An action camera is strapped to the nose of a drone, and behind it is the bare edge of a frame plate. Find something to go between them.

Take the middle of the camera's back, at its lower edge, as the origin. The back is flat, 59 mm wide and 41 mm high. The plate is horizontal and 1.6 mm thick. Its underside is at a height of 34 mm, and its front edge lies 5 mm behind the camera. That edge is cut away in the middle. Its straight parts run from 16.5 to 27 mm on the right and from 15.5 mm outward on the left. A cable plug sits against the camera's left side, 12 to 22 mm up, and reaches back nearly to the plate.

The camera weighs 75 g and may be pushed back at 5 g. It is taken off often, and its case scratches. We build 3,000 craft a year.

The camera mustn't touch a hard edge, and it comes off often, so I use a self-adhesive foam pad that stays on the camera's back. It is cut from sheet on a steel-rule die, a cheap tool for a plain outline.

Its 5 mm thickness fills the gap. The plate meets it only along two short lengths, about 24 mm in all and 1.6 mm high. The camera's push of 0.075 x 9.81 x 5 = 3.7 N therefore presses at about 0.1 MPa, and a test must show that the foam isn't squeezed flat there.

The pad is 41 mm high, the full height of the back, so it is easy to place and can't be stuck on too low. It is 62 mm wide. On the left it ends flush with the camera, because the cable plug needs the space beside it, and on the right it stands out 3 mm. The corners are rounded to 2 mm.

The model, in CadQuery:

```python
"""Back pad, drawn lying flat: x runs to the camera's left, y up and z forward, toward the camera.

The origin is the middle of the face that meets the plate. It lies 5 mm behind the middle of the camera's lower rear edge, 1.5 mm to the right of it and 20.5 mm above it.
"""

import cadquery as cq

FOAM_T = 3
ARM_H = 55
GAP = 37  # between the plates
DECK_Z = ARM_H - GAP
BROW_X = 137  # the upper plate's front edge behind the action camera
CAMERA = (21, 59, 41)
CAMERA_AT = (BROW_X + 5, -17.5, DECK_Z + FOAM_T)  # middle of its lower rear edge
BACK_PAD_W = 62

radius = 2
thickness = CAMERA_AT[0] - BROW_X

result = (
    cq.Workplane("XY")
    .box(BACK_PAD_W, CAMERA[2], thickness, centered=(True, True, False))
    .edges("|Z")
    .fillet(radius)
)
```
